This base sits on the roof of a small quadcopter and carries a removable action-camera cradle that pulls forward with 65 N, 43 mm above the roof, in a crash. Measured back from the front pair of M3 roof screws (28 mm apart) and up from the roof, a second pair 29 mm apart is 48 mm behind; the cradle's forks leave a gap from 17.5 to 29 mm behind, with 3.4 mm holes for lengthwise M3 screws 23 mm each side and 6.7 mm up, and its flat deck lies at 10.5 mm. Propeller blades pass about 6 mm below the roof's top, outside 23.5 mm from the centreline, and the battery begins 58 mm behind; 250 bases are needed a year.

The crash load tips the cradle forward, so it needs wide support below and something that holds it down. I print the base in PA12 by sintering, since it is a plate, two ribs and a curved beam in one piece.

The 3 mm plate takes the four roof screws. Two ribs, 4 mm wide and 40 mm long, rise to 10.5 mm and carry the deck lengthwise. A cross beam 11.1 mm thick fills the fork gap with 0.2 mm at each face. Its ends sweep up as they go out, which keeps them about 9 mm above the blades.

The screw holes in the beam are 3.4 mm wide and centred 6.3 mm up, 0.4 mm lower than those in the forks. As drawn, that leaves exactly 3 mm for the screw, so it holds the deck down on the ribs. Sintered holes stray by 0.1 to 0.2 mm, though, so some screws will bind and some will have a little play. A 3 mm drill, run through forks and beam with the deck pressed down, frees a tight one; thin tape on top of the ribs takes up the play of a loose one.

The model, in OpenSCAD:

```openscad
// Cradle base. The cradle is pinned to the ends of its cross beam, and bears on the beam and two ribs. The beam's ends sweep up, away from the propellers.
//
// The axes are the quadcopter's: x forward, y left, z up. The front roof screws stand at x = 78, and the roof's top is at z = 38.

$fn = 96;
eps = 0.01;

PLATE_T = 2.5;
TOP_T = 2;
ARM_T = 6;
BAY_H = 25;
ARM_Z = PLATE_T;
MAIN_Z = ARM_Z + ARM_T;
DECK_Z = MAIN_Z + PLATE_T;
TOP_Z = DECK_Z + BAY_H;
ROOF_Z = TOP_Z + TOP_T;
M3_CLEAR = 3.2;
FRONT_POST = [78, 14];
MID_POST = [30, 14.5];
FIT = 0.2;
LUG_Y = 23;
LUG_Z = ROOF_Z + 6.5;
EYE_D = 7;
BEAM_FOOT = 17;
LUG_X = [38, 49, 60.5, 68];  // rear lug, eye, front lug
CRADLE_BASE_T = 3;
CRADLE_RIB_W = 4;
CRADLE_BASE_OUTLINE = [[72, 0, 12], [73.5, 8.5, 2], [82.5, 10, 3.5], [82.5, 18, 3.8], [55, 16.4, 30], [25.5, 19, 4]];
CRADLE_Z = ROOF_Z + 10.5;

function unit(v) = v / norm(v);
function xy(c) = [c[0], c[1]];
function reversed(list) = [for (i = [len(list) - 1:-1:0]) list[i]];

// The points of a tangent arc of radius r at a corner, between its neighbours.
function arc(before, here, after, r) =
    let (
        back = unit(before - here),
        on = unit(after - here),
        half = acos(back * on) / 2,
        centre = here + unit(back + on) * r / sin(half),
        from = here + back * r / tan(half) - centre,
        start = atan2(from[1], from[0]),
        turn = sign(cross(-back, on)) * (180 - 2 * half),
        n = ceil($fn * abs(turn) / 360)
    )
    [for (i = [0:n]) centre + r * [cos(start + turn * i / n), sin(start + turn * i / n)]];

// A face from corners [x, y, radius], each rounded by a tangent arc.
module outline(corners) {
    n = len(corners);
    polygon([
        for (k = [0:n - 1])
            let (here = xy(corners[k]), r = corners[k][2])
            each r == 0 ? [here]
                : arc(xy(corners[(k + n - 1) % n]), here, xy(corners[(k + 1) % n]), r)
    ]);
}

function flipped(corners) = [for (c = reversed(corners)) [c[0], -c[1], c[2]]];

// A symmetric outline from its left half.
function whole(half) = concat(half, flipped([for (c = half) if (c[1] != 0) c]));

function pair(x, y) = [[x, -y], [x, y]];

x0 = LUG_X[1] + FIT;
x1 = LUG_X[2] - FIT;
tip = LUG_Y + EYE_D / 2;
end = [[BEAM_FOOT, ROOF_Z, 0], [tip, LUG_Z - 2.6, EYE_D / 2], [tip, CRADLE_Z, EYE_D / 2]];

difference() {
    union() {
        translate([0, 0, ROOF_Z])
            linear_extrude(CRADLE_BASE_T)
                outline(whole(CRADLE_BASE_OUTLINE));
        translate([x0, 0, 0])
            rotate([90, 0, 90])
                linear_extrude(x1 - x0)
                    outline(concat(end, [for (c = reversed(end)) [-c[0], c[1], c[2]]]));
        for (p = pair((FRONT_POST[0] + MID_POST[0]) / 2, FRONT_POST[1] - 1))
            translate([p[0] - (FRONT_POST[0] - MID_POST[0] - 8) / 2, p[1] - CRADLE_RIB_W / 2, ROOF_Z])
                cube([FRONT_POST[0] - MID_POST[0] - 8, CRADLE_RIB_W, CRADLE_Z - ROOF_Z]);
    }
    translate([0, 0, ROOF_Z - eps])
        linear_extrude(CRADLE_BASE_T + 2 * eps)
            outline(whole([[46, 10, 3], [31, 7, 3]]));
    for (y = [-LUG_Y, LUG_Y])  // these holes lie low and the forks' high, so that the screws hold the deck down
        translate([x0, y, LUG_Z - FIT])
            rotate([0, 90, 0])
                cylinder(r = M3_CLEAR / 2 + 0.1, h = 3 * (x1 - x0), center = true);
    for (p = concat(pair(FRONT_POST[0], FRONT_POST[1]), pair(MID_POST[0], MID_POST[1])))
        translate([p[0], p[1], ROOF_Z - eps])
            cylinder(r = M3_CLEAR / 2 + 0.1, h = CRADLE_Z - ROOF_Z + 2 * eps);
}
```
